The slewing axis of a robot is driven by a servomotor standing shaft-up beside a large gear. The small gear on the motor's shaft is to be designed. Heights are from the motor's flange.

- Shaft: 16 mm, from a shoulder at 5 mm to its end at 30 mm, with a 5 mm wide key and an M5 thread in the end.
- Retention: a 20 × 3 mm washer under an M5 button screw, 2.75 mm high in the head.
- Mating gear: 92 teeth, module 1.5, 20°, from 25 to 37 mm high. The shafts are 89.25 mm apart.
- Nothing may stand above 37 mm.
- Motor and gear are fitted together through a 50 mm hole.
- Torque 11.4 N m at peak, 4,660 rpm, in grease, reversing constantly.

The centre distance settles the tooth count: 2 × 89.25/1.5 − 92 = 27. The tip is then 43.5 mm across and passes the 50 mm hole.

The teeth start 19 mm above the shaft's shoulder, so a 32 mm hub lifts them from it. They are 13 mm wide, 1 mm more than the mating gear. Washer and screw sink into a 21 mm recess 6.5 mm deep, so the head stays below the top. The recess floor is 0.5 mm above the shaft's end, which makes the washer clamp the gear and not the shaft.

At peak the teeth carry 11.4/0.02025 = 563 N, about 90 N/mm² in bending. Wear at this speed matters more, so the steel is 16MnCr5: turned, hobbed, then case hardened, with the bore ground.

The model, in CadQuery:

```python
"""J1 pinion. z = 0 is the shaft's shoulder, 5 mm above the motor's flange."""

import math
import cadquery as cq


def polar(radius, angle):
    return radius * math.cos(math.radians(angle)), radius * math.sin(math.radians(angle))


# main motor
SHAFT_D = 16
SHAFT_OUT = 30
KEY_WIDTH = 5

SHAFT_STEP = 5
DECK_Z = 190

# J1 gears
MODULE = 1.5
PINION_TEETH = 27
GEAR_Z = 215
GEAR_WIDTH = 12
BACKLASH = 0.1

WASHER_D = 20
END_PLAY = 0.5  # a shaft ends short of the hub that its end screw clamps
HUB_D = 32
CHAMFER = 0.5


def involute(angle):
    return math.tan(angle) - angle


def teeth(module, count, height, backlash=0.1, start=0):
    """A 20 degree involute spur gear with a tooth on +x."""
    pressure, pitch = math.radians(20), module * count / 2
    base, tip, root = pitch * math.cos(pressure), pitch + module, pitch - 1.25 * module
    foot = max(base, root)

    def half(r):
        return math.degrees(
            (math.pi * module / 2 - backlash) / (2 * pitch)
            + involute(pressure)
            - involute(math.acos(min(base / r, 1)))
        )

    gear = cq.Workplane("XY", origin=(0, 0, start))
    for k in range(count):
        def at(r, way):
            return polar(r, k * 360 / count + way * half(r))

        gear = gear.lineTo(*at(root, -1)) if k else gear.moveTo(*at(root, -1))
        if foot > root:
            gear = gear.lineTo(*at(foot, -1))
        gear = (
            gear.threePointArc(at((foot + tip) / 2, -1), at(tip, -1))
            .lineTo(*at(tip, 1))
            .threePointArc(at((foot + tip) / 2, 1), at(foot, 1))
        )
        if foot > root:
            gear = gear.lineTo(*at(root, 1))
    return gear.close().extrude(height)


def tip_diameter(module, count):
    return module * (count + 2)


# A keyed pinion that stands on its shaft's shoulder, with a recess for the end washer
top = GEAR_Z + GEAR_WIDTH - DECK_Z - SHAFT_STEP
seat = SHAFT_OUT - SHAFT_STEP + END_PLAY
foot = top - GEAR_WIDTH - 1
bore_r, hub_r = SHAFT_D / 2, HUB_D / 2
tip_r = tip_diameter(MODULE, PINION_TEETH) / 2
recess_r = (WASHER_D + 1) / 2

pinion = (
    cq.Workplane("XZ")
    .polyline([
        (bore_r, CHAMFER),
        (bore_r + CHAMFER, 0),
        (hub_r - CHAMFER, 0),
        (hub_r, CHAMFER),
        (hub_r, foot),
        (tip_r - CHAMFER, foot),
        (tip_r, foot + CHAMFER),
        (tip_r, top - CHAMFER),
        (tip_r - CHAMFER, top),
        (recess_r, top),
        (recess_r, seat),
        (bore_r, seat),
    ])
    .close()
    .revolve(360, (0, 0, 0), (0, 1, 0))
)

# DIN 6885 keyway, on the x side
keyway = cq.Workplane("XY").box(
    bore_r + 0.46 * KEY_WIDTH, KEY_WIDTH, seat, centered=(False, True, False)
)
pinion = pinion.cut(keyway)

# Cuts the gaps out of the turned blank
gaps = (
    cq.Workplane("XY", origin=(0, 0, foot))
    .circle(MODULE * (PINION_TEETH / 2 + 2))
    .extrude(top - foot)
    .cut(teeth(MODULE, PINION_TEETH, top - foot, BACKLASH, foot))
)
pinion = pinion.cut(gaps)

result = pinion
```
